Water for a robot's mop enters one point and must reach four outlets through open channels in a black ABS carrier, which this part closes for good. From the inlet's centre, y across the robot, x forward: the first channel runs to y = 117; a second, 4.2 mm behind it, from y = 47 to 187; and two more, 8.4 mm behind, from y = 12 to 82 and from 152 to 222, with short links at y = 117, 47 and 187. Channels are 2.4 mm wide and 1.4 mm deep, with flat lands of 1.8 mm beside them. The robot's floor passes 1.3 mm above the lands, but 3.1 mm above them round the inlet. There a silicone seal, 9.9 mm across and 1.3 mm high at its foot, must be held. A pump sends up to 60 ml a minute; 60,000 sets a year.

The joint is long and narrow and must never leak, so I weld the cover on instead of gluing it. That asks for the carrier's own plastic, ABS. The faces are flat, with no ridge for ultrasound to melt, so the weld is made by laser: the cover is moulded in a laser-transparent grade and pressed onto the lands, whose black takes up the heat. Moulding gives the branched outline in one piece.

The cover follows the channels and their lands. Because the rows lie only 4.2 mm apart, neighbouring branches merge into a wider strip where they run side by side. It is 1 mm thick, which leaves 0.3 mm under the passing floor.

A tongue on its underside enters the channels by 0.3 mm, with 0.05 mm of clearance at each side. It holds the cover in place for the weld. Lengthwise, 0.05 mm at every channel end would be too little: if cover and carrier differ by only 0.1% in shrinkage, an end 117 mm from the middle is off by 0.12 mm, and the cover wouldn't lie flat. So the link at y = 117 alone places the cover lengthwise. The tongue is left out of the links at y = 47 and 187, and ends 0.3 mm short of the other channel ends. At the inlet 0.3 mm would bring its end just to the edge of the water's hole and leave a feather edge, so there it stops 0.25 mm before the hole. The channels keep 2.4 × 1.1 mm, so the full 1 ml a second flows at about 0.4 m/s.

At the inlet the strip widens to a disc with a raised ring, 9.6 mm inside and 1.3 mm high. The seal's foot is 0.3 mm larger and stays in by its own squeeze. A 1.8 mm hole leads the water down.

The model, in FreeCAD:

```python
"""Channel cover. Welded over the carrier's channels.

The origin lies on the floor under the robot's middle; the inlet's centre is at x = -78, y = -117, and the lands are at z = 6.9.
"""

import FreeCAD as App
import Part
from FreeCAD import Vector

SKIN = 2.5
CLOTH_T, CARRIER_TOP = 3, 7.9
CHANNEL_X = -78
CHANNEL = (2.4, 1.4)
CHANNEL_WALL = 1.8
OUTLET_PITCH = 70
COVER_Z = CLOTH_T + SKIN + CHANNEL[1]
COVER_TONGUE = 0.3  # enters the channels, and locates the cover for its weld
TONGUE_GAP = 0.3  # from the tongue to the channels' ends, where cover and carrier may differ in shrinkage
CUP_D = 9.6
DRIP_AT = (CHANNEL_X, -117)


def block(x0, x1, y0, y1, start, end):
    return Part.makeBox(x1 - x0, y1 - y0, end - start, Vector(x0, y0, start))


def disc(d, spot, start, end):
    return Part.makeCylinder(d / 2, end - start, Vector(spot[0], spot[1], start))


OUTLETS = [(CHANNEL_X - 2 * (CHANNEL[0] + CHANNEL_WALL), (k - 1.5) * OUTLET_PITCH) for k in range(4)]


def channels(grow=0):
    """From the inlet to the robot's middle, and then forked twice, so that the water has as far to go to each of the four outlets."""
    w, (first, last) = CHANNEL[0] / 2 + grow, (CHANNEL_X, OUTLETS[0][0])
    second = (first + last) / 2
    runs = [(first, first, DRIP_AT[1], 0), (second, first, 0, 0), (second, second, -OUTLET_PITCH, OUTLET_PITCH)]
    for y in (OUTLET_PITCH, -OUTLET_PITCH):
        runs += [(last, second, y, y), (last, last, y - OUTLET_PITCH / 2, y + OUTLET_PITCH / 2)]
    return [block(x0 - w, x1 + w, y0 - w, y1 + w, COVER_Z, CARRIER_TOP) for x0, x1, y0, y1 in runs]


def tongue():
    """Only its link at the robot's middle places the cover lengthwise; it leaves out the other links, and stops before the inlet's hole."""
    w, end = CHANNEL[0] / 2 - 0.05, CHANNEL[0] / 2 - TONGUE_GAP
    first, last = CHANNEL_X, OUTLETS[0][0]
    second = (first + last) / 2
    low = COVER_Z - COVER_TONGUE
    rows = [(second, -OUTLET_PITCH, OUTLET_PITCH)]
    rows += [(last, y - OUTLET_PITCH / 2, y + OUTLET_PITCH / 2) for y in (OUTLET_PITCH, -OUTLET_PITCH)]
    pieces = [block(first - w, first + w, DRIP_AT[1] + w, 0, low, COVER_Z), block(second - w, first + w, -w, w, low, COVER_Z)]
    pieces += [block(x - w, x + w, y0 - end, y1 + end, low, COVER_Z) for x, y0, y1 in rows]
    return pieces[0].multiFuse(pieces[1:]).removeSplitter()


cup = disc(CUP_D + 2.6, DRIP_AT, COVER_Z, CARRIER_TOP + 1.3)
cover = cup.multiFuse(channels(CHANNEL_WALL)).removeSplitter()
cover = cover.cut(disc(CUP_D, DRIP_AT, CARRIER_TOP, CARRIER_TOP + 1.3))
cover = cover.fuse(tongue())
cover = cover.cut(disc(CHANNEL[0] - 0.6, DRIP_AT, COVER_Z - COVER_TONGUE, CARRIER_TOP))

result = cover.removeSplitter()
Part.show(result)
```
